Rain and hose water must stay out of a hinged plastic box that holds mains wiring, and this seal lies between its two halves. The lid has a groove 4.4 mm wide and 4 mm deep on a rectangular loop of 259 x 91 mm, measured on its centreline with 4.5 mm corners, and the base has a tongue on the same line, 3.2 mm wide and 1.3 mm high, which enters the groove until the rims meet; play can hold the rims about 0.3 mm apart. Two latches and two hinges share the seal's push, which should stay under 80 N in all, and 3,000 seals a year are needed for use outdoors at up to 40 °C.

A low closing force over a long loop calls for soft closed-cell EPDM sponge, grade 2A1. It is 4 mm thick and so fills the groove's depth. The tongue squeezes it by 1.3/4 = 33% with the rims touching, and by about 25% with 0.3 mm of play.

At that squeeze the grade pushes back with roughly 14 to 35 kPa. Over 692 x 3.2 mm under the tongue that is 31 to 77 N. With the rims touching, the squeeze is 1.3 times as great and the push 1.3 to 1.5 times, since the air shut in the cells stiffens them: roughly 40 to 115 N, so the firmest sheet of this grade could miss the 80 N limit by about 35 N. The sheet must therefore be ordered with at most 22 kPa at 25% squeeze, which gives 49 N there and up to about 73 N with the rims touching.

The strip is 4 mm wide, which leaves 0.2 mm on each side at the groove's mouth for bulging. I cut it as one endless loop from self-adhesive sheet on a steel-rule die. A cord laid in the groove would waste less sheet but has a joint that can leak. Sheet thickness must be checked on arrival, since thin sponge loses squeeze directly.

The part in CadQuery (millimetres):

```python
"""Gasket. Soft closed-cell EPDM sponge (ASTM D1056 2A1), self-adhesive, at its free thickness"""

import cadquery as cq

BODY_L = 256
BODY_W = 88
CORNER = 3
SEAL_AT = 1.5
GASKET_W, GASKET_T = 4, 4  # squeezed by about a quarter when latched; the flanges meet as its stop


def outline(grow):
    """The box's plan at the seam, grown on all sides."""
    return (
        cq.Sketch()
        .rect(BODY_L + 2 * grow, BODY_W + 2 * grow)
        .vertices()
        .fillet(max(CORNER + grow, 2))
        .reset()
    )


result = (
    cq.Workplane("XY")
    .placeSketch(outline(SEAL_AT + GASKET_W / 2))
    .extrude(GASKET_T)
    .cut(cq.Workplane("XY").placeSketch(outline(SEAL_AT - GASKET_W / 2)).extrude(GASKET_T))
)
```
